A survey drone carries two rotors at the end of each arm, and this piece joins them to the arm's root. Measured from its inner end, a root sleeve with a 50.2 mm bore covers the first 60 mm, and a clamp with a 50 mm bore grips from 318 to 358 mm. A 4 mm dowel in the sleeve enters from above at 7 mm; two in the clamp enter from above and below at 338 mm. The rotors' axis lies at 402 mm, where they lift with up to 130 N and weigh about 1.25 kg with their mount. They turn at up to 62 Hz, so the first bending mode on a rigid root should stay above 80 Hz. A cable loom 10 mm thick runs through the middle. It works outdoors in dust. We need 240 a year.

Stiffness sets the wall, since the neighbours set the 50 mm outside. The free length is 402 - 60 = 342 mm. With a 1 mm wall, 3EI/L³ is 239 N/mm and the mode lies at 70 Hz, too close to the rotors. A 1.5 mm wall gives 84 Hz, with little in hand. At 2 mm, I is 87,000 mm⁴, the stiffness 450 N/mm and the mode 95 Hz. The stress is then only 130 x 342 x 25 / 87,000 = 13 MPa.

So the piece is 50 x 2 stock tube in 6061-T6, sawn to 358 mm. The sleeve's bore leaves 0.1 mm all round for adhesive. Three holes of 4.2 mm, each through one wall, take the dowels with 0.2 mm of play; they are drilled in one jig so that root and rotors stay in line. The 46 mm bore leaves ample room for the loom.

The part in CadQuery (millimetres):

```python
"""Arm tube. x runs outward from the drone's centre, so the tube's inner end lies at x = 298; z is up."""

import cadquery as cq

DOWEL_D = 4
MOTOR_R = 700
TUBE_D, TUBE_IN, TUBE_OUT = 50, 298, 656
TUBE_WALL, SLEEVE_DOWEL_X = 2, TUBE_IN + 7
MOUNT_DOWEL_X = -64

TUBE_HOLE = DOWEL_D + 0.2
TUBE_HOLES = [(SLEEVE_DOWEL_X, 1), (MOTOR_R + MOUNT_DOWEL_X, 1), (MOTOR_R + MOUNT_DOWEL_X, -1)]  # along the arm, top or bottom

tube = (
    cq.Workplane("YZ", origin=(TUBE_IN, 0, 0))
    .circle(TUBE_D / 2)
    .circle(TUBE_D / 2 - TUBE_WALL)
    .extrude(TUBE_OUT - TUBE_IN)
)
for x, side in TUBE_HOLES:
    tube = tube.cut(
        cq.Workplane("XY", origin=(x, 0, side * TUBE_D / 2))
        .circle(TUBE_HOLE / 2)
        .extrude(-side * (TUBE_WALL + 2))
    )

result = tube
```
